One contact in a servo motor's encoder socket connects the cable's shield. It should touch before the seven signal contacts do and part after them.

Heights are from the socket's underside. The contact is pushed from above into a plastic slot, 1.72 x 0.5, through a floor that ends at 2.2. It has to stay there by itself until resin is poured round its tail, from 0 down to -1. Below the resin, a wire 0.8 across over its insulation is soldered on. The signal contacts reach 6.4, and the shroud's rim is at 7.6; the tip must stay below the rim so that it isn't bent in handling. The plug pushes it down each time it is fitted, and the resin shouldn't have to carry that. Only the shield's small current flows. 60,000 a year.

A flat blade does all of this, so it is blanked from 0.5 mm brass C260, with no bends. Brass conducts well. Tumbling takes off the burr, and 3 µm of nickel protects it, enough for a shield that carries little current. The wire is soldered to this nickel, which takes solder less readily than bare brass, so it needs an activated flux.

The tip stands at 7.1 mm: 0.7 above the signal contacts, so it meets first and parts last, and 0.5 below the rim. Its corners are rounded to R0.35 to lead into the plug.

The blade is 1.8 mm wide, 0.08 more than its slot, and so holds by itself until the resin sets. Just above the floor it widens by 0.25 mm on each side, over a height of 0.9. This shoulder rests on the plastic and takes the plug's push.

The tail ends at -2.5 mm. That leaves 1.5 mm of bare metal below the resin for the soldered wire. Its R0.25 corners help it to enter the slot.

The part in CadQuery (millimetres):

```python
"""Shield contact, drawn lying flat: y is the height from the socket's underside, z the thickness."""

import cadquery as cq

CONTACT_T = 0.5
BASE_T = 2.2
SHROUD_H = 5.4
PIN_DOWN = 2.5
SHIELD_W = 1.8
PIN_SHOULDER = (0.25, 0.9)


def pin_corners(width, up):
    """A flat contact with a shoulder on the socket's floor, which takes the plug's push."""
    x, (out, high) = width / 2, PIN_SHOULDER
    half = [(x, -PIN_DOWN), (x, BASE_T), (x + out, BASE_T), (x + out, BASE_T + high), (x, BASE_T + high), (x, BASE_T + up)]
    return half + [(-u, v) for u, v in reversed(half)]


contact = (
    cq.Workplane("XY")
    .polyline(pin_corners(SHIELD_W, SHROUD_H - 0.5))
    .close()
    .extrude(CONTACT_T)
    .faces("<Y")
    .edges("|Z")
    .fillet(0.25)
    .faces(">Y")
    .edges("|Z")
    .fillet(0.35)
)

result = contact
```
